Trailing arm for the right drive wheel of an indoor robot; 10 a year.

- Datum: axle centre on the gearbox's mounting face; x forward, y up, z outward to the wheel.
- Gearbox, inboard: 80 mm square, pilot 36 mm, four M6 on a 48 mm square.
- Wheel housing, outboard: 84 mm flange on the same bolts. Its 42 mm bearing stands 2 mm proud.
- Pivot: 16 mm shaft at x 155, y -25, between a rail at z = 14 and a spacer at z = -22. Two bushes, 20 mm outside and 12 long, have flanges 26 x 1.9 mm.
- Spring: pushes down at x -61, z -2, with up to 130 N. It is 63 mm long when fitted below a deck at y = 45, on a guide held by an M5 screw.
- An M8 stop screw at x 62, y -10 works in a window of the rail.
- Travel: 5.5 degrees down.
- Wheel load: up to 500 N at z = 68. The spring balances 130 x 216 / 155 = 181 N of it, and the housing passes the other 319 N to the rail at z = 17. About the plate's middle at z = 6 this leaves a twist of 500 x 62 - 319 x 11 + 130 x 8 = 28,500 N mm, or 28.5 N m.

Gearbox and wheel bearing must share one axis, so both seats are bored in the same set-up of a part milled from aluminium 6061-T6: 36 mm for the pilot, and 42 mm by 2 mm deep for the bearing.

The main plate is 12 mm thick. With the bush's 1.9 mm flange it ends 0.1 mm short of the rail. A 36 mm boss reaches 20 mm inboard at the pivot, so the bore is 32 mm long and the bushes' middles stand 20 mm apart. The 28.5 N m twist then puts about 1,425 N on the inboard bush. The outboard one also takes the 51 N by which the wheel load exceeds spring and rail, so about 1,480 N: 1,480 / (16 x 12) = 7.7 MPa. In the plate, 32 mm high beside the pivot, the same twist gives 28,500 / (0.26 x 32 x 12²) = 24 MPa.

A block behind the axle carries the spring on its top at y = -18, with an M5 thread for the guide. It starts 46 mm from the axle, which leaves 6 mm to the gearbox.

CAD program (CadQuery, mm):

```python
"""Right swing arm."""

import cadquery as cq

PITCH = {1.6: 0.35, 2: 0.4, 2.5: 0.45, 3: 0.5, 4: 0.7, 5: 0.8, 6: 1, 8: 1.25, 12: 1.75}
CORE = {1.6: 1.25, 2: 1.6, 2.5: 2.05, 3: 2.5, 4: 3.3, 5: 4.2, 6: 5, 8: 6.8}
CLEAR = {1.6: 1.8, 2: 2.4, 2.5: 2.9, 3: 3.4, 4: 4.5, 5: 5.5, 6: 6.6, 8: 9}
LEAD_IN = 0.4
SLIP = 0.02
TIGHT = 0.02
B6004_D = 42  # outside diameter of the 6004 bearing
GEARBOX_BOLTS = 48
GEARBOX_PILOT = (36, 2)
HOUSING_FLANGE = (84, 8)
BEARING_PROUD = 2
SWING_X = 162
SWING_THICK = 12
SWING_BOSS = 20
SWING_PIVOT, SWING_STOP, SWING_TAIL = (-155, -25), (-62, -10), ((46, 76), (-38, -18))  # back and up from the axle
PIVOT_BUSH = (20, 12)
PIVOT_FLANGE = (26, 1.9)
SPRING_X = 160

(px, py), ((near, far), (under, top)), boss = SWING_PIVOT, SWING_TAIL, PIVOT_FLANGE[0] / 2 + 5

# Arm plate, with its inside corners blended and the tail's corners rounded
plate = (
    cq.Workplane("XY")
    .polyline([
        (px, py - boss + 2), (0, -24), (0, under), (far, under),
        (far, top), (0, top), (0, 18), (px, py + boss - 2),
    ])
    .close()
    .extrude(SWING_THICK)
    .union(cq.Workplane("XY").circle(HOUSING_FLANGE[0] / 2 + 2).extrude(SWING_THICK))
    .union(cq.Workplane("XY").center(px, py).circle(boss).extrude(SWING_THICK))
)
plate = plate.edges("|Z").filter(lambda e: e.Center().x < 42).fillet(5.5)
plate = plate.edges("|Z and >X").fillet(2)

# Pivot boss and spring block
pivot = cq.Workplane("XY").center(px, py).circle(boss).extrude(-SWING_BOSS)
tail = (
    cq.Workplane("XY")
    .center((near + far) / 2, (under + top) / 2)
    .rect(far - near, top - under)
    .extrude(-SWING_BOSS)
    .edges("|Z")
    .fillet(2)
)

# Bearing seat and gearbox pilot, then the through holes
arm = (
    plate.union(pivot)
    .union(tail)
    .faces(">Z")
    .workplane(origin=(0, 0, 0))
    .cboreHole(GEARBOX_PILOT[0] + SLIP, B6004_D, BEARING_PROUD)
    .pushPoints([SWING_PIVOT])
    .hole(PIVOT_BUSH[0] - TIGHT)
    .rarray(GEARBOX_BOLTS, GEARBOX_BOLTS, 2, 2)
    .hole(CLEAR[6])
    .pushPoints([SWING_STOP])
    .hole(8)
)

# Lead-in chamfers of the two bores
for z in (0, SWING_THICK):
    arm = arm.edges(cq.selectors.NearestToPointSelector((0, 0, z))).chamfer(LEAD_IN)

# Blind M5 thread for the spring, with the tap drill's run beyond it
spring = cq.Workplane("XZ", origin=((near + far) / 2, top, SPRING_X - SWING_X))
arm = arm.cut(spring.circle(5 / 2).extrude(10))
arm = arm.cut(spring.circle(CORE[5] / 2).extrude(10 + 2 * PITCH[5]))

result = arm.mirror("YZ")
```
